A robot's wrist swings on a reducer at one side; at the other this part is its pivot, and a drive shaft runs through it. On the swing axis, with z = 0 at the wrist's centre, the wrist housing has a face at z = -38, a 32 mm H7 bore and four M4 threads on a 41 mm circle. The forearm holds a bearing of 50 x 65 x 7 from z = -52 to -45. The shaft needs a 608 bearing (22 mm outside) at -55 to -48, a lip seal of 22 mm outside at -44 to -37 and a 688 (16 mm outside) at -31 to -26. Its gear begins at z = -24, in grease; a plate closes the other end at z = -55. The pivot bears 300 N across its axis. Make 1,500 a year.

Five round seats must share one axis, so they are turned on one piece of C45, and the large bearing's seat is ground.

Outside, a 54 mm collar stops the bearing's inner ring, which is pressed on a seat of 50.02 mm. A spigot of 31.96 mm centres the part in the wrist housing. Inside, a 22 mm bore takes first the seal, which is pushed against a step at z = -37, and then the 608. Beyond the step a 16 mm bore takes the 688, and a lip of 13.5 mm keeps that bearing from the gear.

Four screws pass through lengthwise on the 41 mm circle. Their holes leave only about 2.2 mm under the bearing's seat, one reason for steel. The load itself is small: 300 N acts 10.5 mm from the housing's face, or 3.2 N m, and pulls the worst screw with under 80 N.

The model, in CadQuery:

```python
"""Trunnion."""

import cadquery as cq

STOCK = 2  # on machined faces of castings
LEAD_IN = 0.5
PLAY = 0.04  # off a pilot's diameter
BEARING_PRESS = 0.02
CLEARANCE = {3: 3.4, 4: 4.5, 5: 5.5, 6: 6.6, 8: 9, 10: 11}

CHEEK_FLOOR = 50
J5_BUFFER_SEAT = -55
WRIST_HALF = 40
WRIST_FLOOR = STOCK - WRIST_HALF
MITRE_BACK = 24
BEARING_SEAT = -CHEEK_FLOOR - STOCK
TRUNNION_END = J5_BUFFER_SEAT
SETTING_WASHER = 2  # behind each mitre gear, chosen in steps of 0.05 for 0.1 of backlash
PINION_BEARING = (8, 16, 5)
PINION_SEAL = (10, 22, 7)
SEAL_STEP = -37  # the seal is pressed against this step between the bearings, its lip toward the grease; it rubs at 2.1 m/s
PINION_LIP = 13.5

# Steps (diameter, from, to), lowest first
outside = [
    (54, TRUNNION_END, BEARING_SEAT),
    (50 + BEARING_PRESS, BEARING_SEAT, WRIST_FLOOR),
    (32 - PLAY, WRIST_FLOOR, -MITRE_BACK),
]
inside = [
    (PINION_SEAL[1], TRUNNION_END, SEAL_STEP),
    (PINION_BEARING[1], SEAL_STEP, -MITRE_BACK - SETTING_WASHER),
    (PINION_LIP, -MITRE_BACK - SETTING_WASHER, -MITRE_BACK),
]
profile = [(d / 2, z) for d, z0, z1 in outside for z in (z0, z1)]
profile += [(d / 2, z) for d, z0, z1 in reversed(inside) for z in (z1, z0)]

# Shoulder corners (diameter, height) that are chamfered besides those of the end faces
shoulders = [
    (outside[0][0], BEARING_SEAT),
    (outside[1][0], WRIST_FLOOR),
    (PINION_BEARING[1], SEAL_STEP),
]


def on_shoulder(edge):
    return any(
        abs(edge.radius() - d / 2) < 1e-3 and abs(edge.Center().z - z) < 1e-3
        for d, z in shoulders
    )


piece = (
    cq.Workplane("XZ")
    .polyline(profile)
    .close()
    .revolve(360, (0, 0), (0, 1))
    .faces("<Z or >Z")
    .edges()
    .chamfer(LEAD_IN)
    .edges("%CIRCLE")
    .filter(on_shoulder)
    .chamfer(LEAD_IN)
)

screws = (
    cq.Workplane("XY", origin=(0, 0, TRUNNION_END))
    .polarArray(41 / 2, 45, 360, 4)
    .circle(CLEARANCE[4] / 2)
    .extrude(WRIST_FLOOR - TRUNNION_END)
)

result = piece.cut(screws)
```
